Two of these links, one on each side, carry a spring's push up to the thigh half of a prosthetic knee to straighten it after each step. Sideways positions are from the knee's middle.
- Lower end: fixed on a pin end of 3.53 mm diameter and 1.9 mm length, against a shoulder at 18.5 mm.
- Upper end: turns on a crank journal of 2.98 mm diameter, through a bush of 3 mm bore, 4.5 mm outside and 3 mm length.
- Distance between the two centres: 79.5 mm.
- Room: from a cover at 18 mm to the frame's wall at 21.5 mm. Round the knee axis the cover has a boss of 13 mm radius, which stands out to 21.5 mm; the crank journal's centre is 17.5 mm from that axis.
- Load: up to 100 N of compression in each link.
- Wet use.
- 2,000 a year.

Only 3.5 mm is free sideways, so the link is a flat strip. I make it 1.9 mm thick, the length of the pin's end. It then stands 0.5 mm off the cover and 1.1 mm off the frame.

In compression a thin strip fails by buckling first. With a 5 mm wide shank the limit is about π² x 193,000 x 2.86 / 79.5² = 860 N, against the 100 N it carries.

Round eyes of 4 mm radius leave 1.75 mm of metal round the 4.5 mm bush hole and more round the 3.5 mm pin hole, which is a 0.03 mm press fit. The eyes run into the shank through 5 mm radii. The upper eye passes the cover's boss with 17.5 - 4 - 13 = 0.5 mm to spare, so it can't grow.

Stainless 316 needs no coating in wet use. The outline is laser cut, with no tooling to pay for. Both holes are then drilled and reamed in one jig, because a laser edge is too rough for press fits and the two rods must match in length.

The part in FreeCAD (millimetres):

```python
"""Assist rod; origin in the lower hole, on the face against the pin's shoulder, 18.5 mm from the knee's middle. x runs to the upper hole, z outward."""

import math
import FreeCAD as App
import Part
from FreeCAD import Vector

DOWN = Vector(0, 0, -1)


def polar(r, angle, about=(0, 0)):
    return about[0] + r * math.cos(math.radians(angle)), about[1] + r * math.sin(math.radians(angle))


CRANK = polar(17.5, 5)  # the spring's 110 N straighten the knee with 1.9 Nm
CROSS_PIN_Z = -76
ROD_T = 1.9
ROD_W = 5
ROD_EYE_R = 4
CROSS_END_D = 3.5
ROD_BUSH_D = 4.5
ROD_L = math.hypot(CRANK[0], CRANK[1] - CROSS_PIN_Z)
ROD_HOLES = [(Vector(0, 0, ROD_T), DOWN, CROSS_END_D, 3), (Vector(ROD_L, 0, ROD_T), DOWN, ROD_BUSH_D, 3)]


def drill(shape, *holes):
    for at, along, d, depth in holes:
        shape = shape.cut(Part.makeCylinder(d / 2, depth, at, along))
    return shape


def rod_outline():
    """The bar with an eye at each end, blended with radius ROD_W."""
    # centre of the blend between the lower eye and the bar's +y side
    cy = ROD_W / 2 + ROD_W
    cx = math.sqrt((ROD_EYE_R + ROD_W) ** 2 - cy ** 2)
    angle = math.degrees(math.atan2(cy, cx))
    blend = [
        (cx, ROD_W / 2),
        polar(ROD_W, (270 + 180 + angle) / 2, (cx, cy)),
        polar(ROD_EYE_R, angle),
    ]

    lower = [Vector(x, y, 0) for x, y in blend]
    lower.append(Vector(-ROD_EYE_R, 0, 0))
    lower += [Vector(x, -y, 0) for x, y in reversed(blend)]
    upper = [Vector(ROD_L - p.x, -p.y, 0) for p in lower]

    edges = []
    for end, other in ((lower, upper), (upper, lower)):
        for i in (0, 2, 4):
            edges.append(Part.Arc(end[i], end[i + 1], end[i + 2]).toShape())
        edges.append(Part.LineSegment(end[-1], other[0]).toShape())
    return Part.Wire(edges)


flat = Part.Face(rod_outline())
rod = flat.extrude(Vector(0, 0, ROD_T))
rod = drill(rod, *ROD_HOLES)

result = rod
Part.show(result)
```
